Under each of a drone's six motors is a round room with a speed controller in it. Design its lid, which must also cool the controller. Yearly need: 2,400.

All positions are from the room's centre. The housing's rim is 103.3 mm across, with six M3 threads on a 46.5 mm radius, at 30° and every 60° on. A flat rubber gasket with an 83 mm bore lies between. The controller's flat heat plate, 76 mm across, beds on the lid's inside in thermal silicone, which also shuts the holes of its screws, and has two M3 threads at 30 mm to either side, at 0° and 180°. The room must breathe through a 7 mm adhesive membrane patch on the outside.

In the hover the controller loses about 26 W. The lid hangs in the rotor's draught; keep it within 30 K of the air. Water jets strike it.

The lid is a heat sink first, so it is aluminium. Twelve thin fins on 2,400 lids a year would be slow to mill; a die-casting in A380 brings them for nothing, with 2° of draft.

The plate is 103 mm across and 2 thick. The fins are 2 mm thick, 8 high and 6 apart. With the plate's 83 cm² they make 215 cm². To shed 26 W at 25 K that needs 48 W/m²K, which I expect at some 12 m/s of air; it is to be tested. The bare plate would run 65 K above the air.

The fins leave a flat lane 8 mm wide across the middle, for the controller's two screw heads and the membrane patch. The breather hole, 2.5 mm, sits 39.75 mm out: half a millimetre clear of both the heat plate and the gasket. All screw holes are 3.4 mm, drilled in a jig. The outside is powder coated.

CAD program (build123d, mm):

```python
"""Pod cover."""

from math import cos, radians, sin, sqrt, tan
from build123d import *

POD_DRAFT = 1
COVER_D = 103
COVER_T = 2
GASKET_BORE = 83
COVER_SCREW_R = 46.5
ESC_SCREW = 30
FINS, FIN_FIRST, FIN_PITCH, FIN_T, FIN_H, FIN_R, BREATHER_D = 6, 5.5, 6, 2, 8, 42, 2.5  # on each side of the cover's middle
CLEAR = {3: 3.4, 4: 4.5, 5: 5.5}
ON_BASE = (Align.CENTER, Align.CENTER, Align.MIN)
Z = Vector(0, 0, 1)


def polar(r, angle, across=0):
    a = radians(angle)
    return r * cos(a) - across * sin(a), r * sin(a) + across * cos(a)


def slope(angle):
    return tan(radians(angle))


COVER_SCREWS = [polar(COVER_SCREW_R, 30 + 60 * k) for k in range(6)]
ESC_SCREWS = [(ESC_SCREW, 0), (-ESC_SCREW, 0)]
BREATHER_AT = (GASKET_BORE / 2 - BREATHER_D / 2 - 0.5, 0)


def rod(d, at, along, length, mode=Mode.ADD, end_d=None):
    with Locations(Plane(origin=at, z_dir=along)):
        if end_d is None:
            Cylinder(d / 2, length, align=ON_BASE, mode=mode)
        else:
            Cone(d / 2, end_d / 2, length, align=ON_BASE, mode=mode)


def pod_cover_casting():
    """Its fins carry off the speed controller's heat: 215 cm2 with the plate, 25 K in the hover."""
    with BuildPart() as part:
        rod(COVER_D - 2 * COVER_T * slope(POD_DRAFT), (0, 0, 0), Z, COVER_T, end_d=COVER_D)
        with BuildSketch() as fins:
            for y in (FIN_FIRST + FIN_PITCH * i for i in range(FINS)):
                with Locations((0, y), (0, -y)):
                    SlotOverall(2 * round(sqrt(FIN_R ** 2 - y ** 2)), FIN_T)
        extrude(fins.sketch, -FIN_H, taper=2)
        fillet([edge for edge in part.edges().filter_by_position(Axis.Z, -0.01, 0.01) if edge.length < 2 * FIN_R], 0.5)
    return part.part


with BuildPart() as part:
    add(pod_cover_casting())
    with Locations(*COVER_SCREWS, *ESC_SCREWS):
        Hole(CLEAR[3] / 2)
    with Locations(BREATHER_AT):
        Hole(BREATHER_D / 2)

result = part.part
```
